Design the housing for the backup cell that keeps a robot's encoders alive. It stands on top of the robot's base, and the cell is changed there by hand.

- Cell: 26.2 mm in diameter, 50 mm long, 53 g, with a short lead to an M8 plug.
- Base: a flat top with four M4 threads on a rectangle of 46 mm (x) by 48 mm (y). Its centre is the datum.
- An M8 socket is screwed into the base at x = 19, y = 0. Its collar is 13 mm across. The plug on it is 10 mm across and reaches 21.5 mm above the base.
- A flat 2 mm steel lid closes the top.
- The socket seals itself to the base. The housing protects the cell from knocks and dirt, and keeps it from rattling when the arm moves.
- 300 a year.

Cradles, posts and a thin-walled box in one small piece would want a mould, which 300 a year doesn't pay for. I print it in PA12 powder, which needs no supports under the cradles.

The box is 58 × 60 × 42 mm with walls and floor of 2.5 mm. The cell lies along y, moved 3 mm away from the socket, which leaves about 5 mm between cell and plug. Two cradles, 3 mm thick and bored to 26.6, carry it. Posts at its ends leave 0.4 mm each. A lid close over the cell would keep it in its cradles but let it rattle: with 0.4 mm over it and nothing pressing on it, it could hop that far and slide 0.8 mm from post to post. So the cradles hold it 2 mm under the lid, and a strip of soft foam, 16 × 40 mm and 3 mm thick, is stuck under the middle of the lid, along the cell. The cell's round top meets a band of it 10 mm wide. I choose a foam that gives about 10 kPa at a squeeze of a quarter: on 10 × 40 mm that is 4 N, over seven times the cell's weight of 0.5 N. At a friction of 0.2 the cradles alone then hold the cell lengthwise against 0.9 N, 1.7 times its weight. A strip 10 mm wide would do over the cell, but the cell lies off the middle and the lid also fits turned round; 16 mm covers both ways.

A 10 mm square post stands in each corner with a 4.5 mm hole from top to bottom. Long M4 screws pass through lid and post into the base, so one set holds everything and the posts take the clamping force. A 14 mm hole in the floor clears the socket's collar.

The part in build123d (millimetres):

```python
"""Battery case."""

import math
from typing import NamedTuple
from build123d import *

DRILL_POINT = 140
PITCH = {3: 0.5, 4: 0.7, 5: 0.8, 6: 1, 8: 1.25, 10: 1.5, 12: 1.75, 16: 2}
CLEARANCE = {3: 3.4, 4: 4.5, 5: 5.5, 6: 6.6, 8: 9, 10: 11, 12: 13.5, 16: 17.5}
BOX_TOP = 226
BATTERY_CASE, BATTERY_AT, LID_T = (58, 60, 44), (-194, -76), 2
CELL, CELL_X, CELL_SOCKET_X = (26.2, 50), -3, 19  # size C
CELL_SOCKET = (13, 3)


def up(z, x=0, y=0):
    return Plane((x, y, z), (1, 0, 0), (0, 0, 1))


def near(y, x=0, z=0):
    return Plane((x, y, z), (1, 0, 0), (0, -1, 0))


def grid(w, h, x=0, y=0):
    return [(x - w / 2, y - h / 2), (x + w / 2, y - h / 2), (x + w / 2, y + h / 2), (x - w / 2, y + h / 2)]


def oblong(w, h, r, x=0, y=0):
    return [(u, v, r) for u, v in grid(w, h, x, y)]


def bends(corners):
    """For each corner of an anticlockwise outline: the corner, the way in, the way out, the turn and the radius."""
    points = [Vector(x, y) for x, y, _ in corners]
    for k, p in enumerate(points):
        a, b = (p - points[k - 1]).normalized(), (points[(k + 1) % len(points)] - p).normalized()
        yield p, a, b, math.atan2(a.cross(b).Z, a.dot(b)), corners[k][2]


def arcs(corners):
    """For each corner: where its arc starts, its middle, its end, its centre and its turn."""
    for p, a, b, turn, r in bends(corners):
        run = r * math.tan(abs(turn) / 2)
        centre = p - a * run + Vector(-a.Y, a.X) * math.copysign(r, turn)
        yield p - a * run, centre + (p - centre).normalized() * r if r else p, p + b * run, centre, turn if r else 0


def outline(corners):
    edges, parts = [], list(arcs(corners))
    for (start, middle, end, _, turn), following in zip(parts, parts[1:] + parts[:1]):
        if turn:
            edges.append(Edge.make_three_point_arc(start, middle, end))
        if (following[0] - end).length > 1e-4:
            edges.append(Edge.make_line(end, following[0]))
    return Wire(edges)


def sharp(points):
    """Corners of a polygon, anticlockwise; a third number rounds that corner."""
    corners = [(p[0], p[1], p[2] if len(p) > 2 else 0) for p in points]
    area = sum(a[0] * b[1] - a[1] * b[0] for a, b in zip(corners, corners[1:] + corners[:1]))
    return corners if area > 0 else corners[::-1]


def prism(plane, points, start, end):
    with BuildPart() as part:
        extrude(plane.offset(start) * Face(outline(sharp(points))), amount=end - start, dir=plane.z_dir)
    return part.part


def spun(plane, points):
    """A profile (radius, height, corner radius) revolved about the plane's normal."""
    with BuildPart() as part:
        revolve(Plane.XZ * Face(outline(sharp(points))), Axis.Z)
    return plane * part.part


def rod(plane, d, start, end):
    return Solid.make_cylinder(d / 2, abs(end - start), plane.offset(min(start, end)))


def shifted(plane, x, y):
    return Plane(plane.from_local_coords((x, y, 0)), plane.x_dir, plane.z_dir)


class Holes(NamedTuple):
    """Drilled, tapped or reamed holes from the plane down; a spot face or counterbore (diameter, height) ends on the plane."""
    name: str
    plane: Plane
    points: list
    d: float
    depth: float
    kind: str = "drill"
    through: bool = False
    spot: tuple = ()
    fine: float = 0  # pitch of a fine thread
    port: float = 0  # depth to which the tap drill goes on
    point: float = DRILL_POINT

    @property
    def pitch(self):
        return self.fine or PITCH[self.d]

    @property
    def drill(self):
        return round(self.d - self.pitch, 2) if self.kind == "tap" else self.d - 0.2 * (self.kind == "ream")

    @property
    def drilled(self):
        return self.port or self.depth + (0.5 if self.through else 3 * self.pitch if self.kind == "tap" else 1.5 * (self.kind == "ream"))

    def solids(self):
        r, core = self.d / 2, self.drill / 2
        tip = core / math.tan(math.radians(self.point / 2))
        if self.through:
            side = [(r, -self.drilled), (0, -self.drilled)]
        else:
            side = [(r, -self.depth)] + [(core, -self.depth)] * (core < r) + [(core, -self.drilled)] * (self.drilled > self.depth) + [(0, -self.drilled - tip)]
        top = [(0, self.spot[1]), (self.spot[0] / 2, self.spot[1]), (self.spot[0] / 2, 0)] if self.spot else [(0, 0)]
        hole = spun(Plane.XY, top + [(r, 0)] + side)
        return [shifted(self.plane, *p) * hole for p in self.points]

    def places(self, height=0):
        return [shifted(self.plane, *p).offset(height).location for p in self.points]


BATTERY_HOLES = Holes("battery case screws", up(BOX_TOP), grid(BATTERY_CASE[0] - 12, BATTERY_CASE[1] - 12, *BATTERY_AT), 4, 8, "tap")
BATTERY_POINTS = [(x - BATTERY_AT[0], y - BATTERY_AT[1]) for x, y in BATTERY_HOLES.points]
CASE_HEIGHT = BATTERY_CASE[2] - LID_T
CELL_Z = CASE_HEIGHT - CELL[0] / 2 - 1.8  # the cell lies 0.2 lower in its cradles, which leaves 2 over it for the foam under the lid

long, wide, _ = BATTERY_CASE
with BuildPart() as case:
    add(prism(Plane.XY, oblong(long, wide, 4), 0, CASE_HEIGHT))
    add(prism(Plane.XY, oblong(long - 5, wide - 5, 1.5), 2.5, CASE_HEIGHT), mode=Mode.SUBTRACT)
    add([prism(Plane.XY, oblong(10, 10, 4, *p), 0, CASE_HEIGHT) for p in BATTERY_POINTS])
    for side in (-1, 1):  # the cell's cradles and end stops
        add([prism(Plane.XY, grid(CELL[0] + 4, 3, CELL_X, side * 14), 0, CELL_Z), prism(Plane.XY, grid(4, 4, CELL_X, side * (wide / 2 - 3.5)), 0, CASE_HEIGHT)])
    add(rod(near(0, CELL_X, CELL_Z), CELL[0] + 0.4, -CELL[1] / 2 - 0.4, CELL[1] / 2 + 0.4), mode=Mode.SUBTRACT)
    add(prism(up(CELL_Z), grid(CELL[0], CELL[1] + 0.8, CELL_X), 0, CELL[0]), mode=Mode.SUBTRACT)
    with Locations(*BATTERY_POINTS):
        Hole(CLEARANCE[4] / 2)
    with Locations((CELL_SOCKET_X, 0)):
        Hole(CELL_SOCKET[0] / 2 + 0.5)

result = case.part
```
